The shaft of a 45 kW milling spindle turns at up to 15,000 rpm with 143 N m, and holds HSK-A100 tools. All depths count from its nose face. Two ball bearings, bore 100 mm and 24 mm wide each, start at 23; a sleeve, bore 99.96, is shrunk on behind them from 71 to 125 and keeps their preload; a shrunk-on rotor, bore 90, lies from 125 to 360; a roller bearing and an encoder wheel, bore 70, lie from 390 to 440. Inside, a 70.56 mm key ring ends at 70, and gripper segments need a 62 mm bore to 96 with a 68 mm groove from 75 to 87. Disc springs 40 mm across stand at 150 and press with 15 kN, or 20 kN on release, round a 20 mm drawbar. The nose runs in a cap with a 112.6 mm bore. Twelve are needed a year.

Tools wear the taper and every seat must run true, so the shaft is turned from 42CrMo4, hardened and ground. It is 450 mm long.

Outside, the nose is 112 mm, which leaves 0.3 mm to the cap all round and a shoulder for the front bearings. The seats then step down to 100.02, 90.08 and 70.01 mm, so bearings, sleeve, rotor and encoder wheel go on from the rear. The first seat runs on to 95, and grips the sleeve by 0.06 mm. The rotor gets the most interference, 0.08 mm, because it passes on the torque.

Inside, the 1:10 taper starts at 76 mm and ends in a 70.5 mm seat, which grips the key ring by 0.06 mm. Behind the gripper's bore a 25 mm throat passes the drawbar. Where it opens to 40.6 mm, it leaves a shoulder of 804 mm², of which the springs cover 766 mm²: 20 kN gives 26 MPa.

A 40 mm bore leaves the 40 mm springs no play: they can jam in it, and then the tool is not held fully. So this bore is 40.6 mm from 150 to the rear end, which gives the springs 0.3 mm all round.

The wall is thinnest where the front bearings start, at 13.2 mm round the taper, and is 14.7 mm at the rear.

CAD program (FreeCAD, mm):

```python
"""Spindle shaft."""

import FreeCAD as App
import Part
from FreeCAD import Vector

NOSE = 400
CARRIER_LOW = -320
NOSE_SEAT = -377
FRONT_BEARING, REAR_BEARING, REAR_SEAT = (100, 150, 24), (70, 110, 20), -10  # 7020 and N1014
ROTOR_SEAT = 90
SPINDLE_BORE = 40.6  # 0.3 all round the disc springs
HSK_GAUGE = 75
HSK_GAUGE_AT = 10
HSK_L = 50
HSK_D = HSK_GAUGE + HSK_GAUGE_AT / 10  # the 1:10 taper at the face
HSK_DEPTH, GRIPPER_DEPTH, SPINDLE_STEP, SPINDLE_END = HSK_L + 2, 96, CARRIER_LOW + 15, 50
KEY_SEAT = 70.5
KEY_RING_L = 18
GRIPPER_D = 62
GRIPPER_GROOVE = (68, 75, 87)
TAPER_END = 10 * (HSK_D - KEY_SEAT)
THROAT = 25
SPRING_SEAT = -250
SPINDLE_SEATS = (FRONT_BEARING[0] + 0.02, ROTOR_SEAT + 0.08, REAR_BEARING[0] + 0.01)


def turn(points):
    """Revolves a section of (diameter, z) points about z."""
    section = [Vector(d / 2, 0, z) for d, z in points]
    face = Part.Face(Part.makePolygon(section + section[:1]))
    return face.revolve(Vector(0, 0, 0), Vector(0, 0, 1), 360)


def make_spindle_shaft():
    """With the HSK-A100 socket, the seat of its keys and the gripper's groove; behind the throat, a shoulder carries the disc springs. The nose face lies at z = -400, and depths run toward +z."""
    front, rotor, rear = SPINDLE_SEATS
    keys = HSK_DEPTH + KEY_RING_L - NOSE
    part = turn([(HSK_D, -NOSE), (110, -NOSE), (112, 1 - NOSE), (112, NOSE_SEAT), (front, NOSE_SEAT), (front, SPINDLE_STEP - 1), (front - 2, SPINDLE_STEP), (rotor, SPINDLE_STEP),
                 (rotor, REAR_SEAT - 1), (rotor - 2, REAR_SEAT), (rear, REAR_SEAT), (rear, SPINDLE_END - 1), (rear - 2, SPINDLE_END), (SPINDLE_BORE, SPINDLE_END),
                 (SPINDLE_BORE, SPRING_SEAT), (THROAT, SPRING_SEAT), (THROAT, GRIPPER_DEPTH - NOSE), (GRIPPER_D, GRIPPER_DEPTH - NOSE), (GRIPPER_D, keys), (KEY_SEAT, keys),
                 (KEY_SEAT, TAPER_END - NOSE)])
    groove, near, far = GRIPPER_GROOVE
    return part.cut(Part.makeCylinder(groove / 2, far - near, Vector(0, 0, near - NOSE)))


result = make_spindle_shaft()
Part.show(result)
```
